Vertical shaft that turns the iron of a soldering robot. Heights are from the underside of the lower bearing, up positive.

- Bearings 15 x 32 x 9 mm at 0 to 9 and 58 to 67, with a spacer between their inner rings.
- Locknut M15 x 1, 5 mm high, on top of the upper bearing.
- Belt pulley with 8 mm bore at 74 to 90, held by set screws 3.5 mm above its underside; 1.3 N m at most.
- Sensor disc with 18 mm bore at -17 to -3.5.
- Tool clamp with 12 mm bore at -202.5 to -177.5.
- The shaft slides through a 21 mm hole whose top is at -128.5 when the head is raised and at -28.5 when it is lowered.
- It is fitted from above, through the disc.
- Worst load: 125 N sideways at the iron's tip, at -337.5.
- Visible below the head, amid flux smoke. 400 a year.

Sideways load at the tip decides this shaft. The clamp asks for 12 mm at the foot, but 12 mm right up to the bearing would see 125 x 337.5 / 170 = 248 MPa and bend far more. So it swells to 18 mm from -120.5 upward, the largest size that still passes the disc. The highest stress is then where the 12 mm part ends: 125 x 212 / 170 = 156 MPa, easy for quenched and tempered 42CrMo4.

The 18 mm shank also makes the shoulder for the lower bearing. A grinding wheel can't leave a sharp corner between seat and shoulder: the ring could ride on the wheel's radius and miss the shoulder. So this corner has an undercut 2 mm wide, 0.2 mm deep in the seat and 0.1 mm in the shoulder, with a radius of 0.4 mm. It leaves the ring 0.8 mm of shoulder all round. The 14.6 mm left there see 125 x 339.5 / 306 = 139 MPa, still less than the 12 mm part. Above the shoulder the diameters only fall, but for this undercut: a 15 mm seat, thread M15 x 1, then 8 mm for the pulley. Bearings, spacer, nut and pulley go on from the top. The thread starts 1 mm below the upper ring's face, so the nut can always pull tight. A flat 0.5 mm deep takes the pulley's set screw.

Each end has a centre hole, because a bar 297 mm long must be turned against the tailstock. It is chrome plated with the thread and the pulley seat masked, since plating would jam the nut, and the bearing seat is ground afterwards.

The part in OpenSCAD (millimetres):

```openscad
// R shaft. z = 0 is 39 mm above the underside of the lower bearing; SHAFT_END_Z and SHANK_Z are
// heights above the bench, from which SLIDE_Z is taken. Of quenched and tempered bar. The tip gives
// 0.024 mm a newton; a stalled X drive at the tip bends the shaft with 160 MPa.

$fn = 96;

LEAD_IN = 0.5;
HOME_GAP = 58.5;
SHORT_AXIS_RAIL = 225;
Z_MID = 562.5;
SHAFT_D = 12;
SHAFT_END_Z = 371;
SHANK_D = 18;  // inside the head the shaft swells to this
SHANK_Z = [452, 457];
R_BEARING = [15, 32, 9];
R_SEAT = -39;
// deep in the seat, back into the shoulder: the grinding wheel runs out here
UNDERCUT_W = 2;
UNDERCUT_DEEP = 0.2;
UNDERCUT_BACK = 0.1;
UNDERCUT_R = 0.4;
R_THREAD = [27, 34.5];
R_PULLEY_Z = 35;
R_PULLEY_BORE = 8;
R_TOP = 51.5;

// Where the carriage's middle stands at home.
function home(rail) = HOME_GAP - rail / 2;

SLIDE_Z = Z_MID - home(SHORT_AXIS_RAIL);
R_FLAT = 0.5;
R_FLAT_Z = [R_PULLEY_Z + 0.5, R_PULLEY_Z + 7];

// A box between the given limits.
module block(x, y, z) {
    translate([x[0], y[0], z[0]])
        cube([x[1] - x[0], y[1] - y[0], z[1] - z[0]]);
}

// From the foot up: centre hole, the clamp's seat, shank, undercut, bearing seat,
// thread M15 x 1, pulley seat, centre hole.
module r_shaft_profile() {
    foot = SHAFT_END_Z - SLIDE_Z;
    seat = R_BEARING[0] / 2;
    end = R_PULLEY_BORE / 2;
    polygon([
        [0, foot + 2.2],
        [1.25, foot],
        [SHAFT_D / 2 - LEAD_IN, foot],
        [SHAFT_D / 2, foot + LEAD_IN],
        [SHAFT_D / 2, SHANK_Z[0] - SLIDE_Z],
        [SHANK_D / 2, SHANK_Z[1] - SLIDE_Z],
        [SHANK_D / 2, R_SEAT],
        [seat + 0.7, R_SEAT],
        [seat + 0.3, R_SEAT - UNDERCUT_BACK],
        // the undercut's inner corner
        for (a = [270:-7.5:180])
            [seat - UNDERCUT_DEEP + UNDERCUT_R * (1 + cos(a)),
             R_SEAT - UNDERCUT_BACK + UNDERCUT_R * (1 + sin(a))],
        [seat - UNDERCUT_DEEP, R_SEAT + UNDERCUT_W - 0.8],
        [seat, R_SEAT + UNDERCUT_W],
        [seat, R_THREAD[1] - 0.7],
        [seat - 0.7, R_THREAD[1]],
        [end, R_THREAD[1]],
        [end, R_TOP - LEAD_IN],
        [end - LEAD_IN, R_TOP],
        [1.25, R_TOP],
        [0, R_TOP - 2.2]
    ]);
}

difference() {
    rotate_extrude() r_shaft_profile();
    // flat for the pulley's set screw
    block([R_PULLEY_BORE / 2 - R_FLAT, SHAFT_D], [-SHAFT_D, SHAFT_D], R_FLAT_Z);
}
```
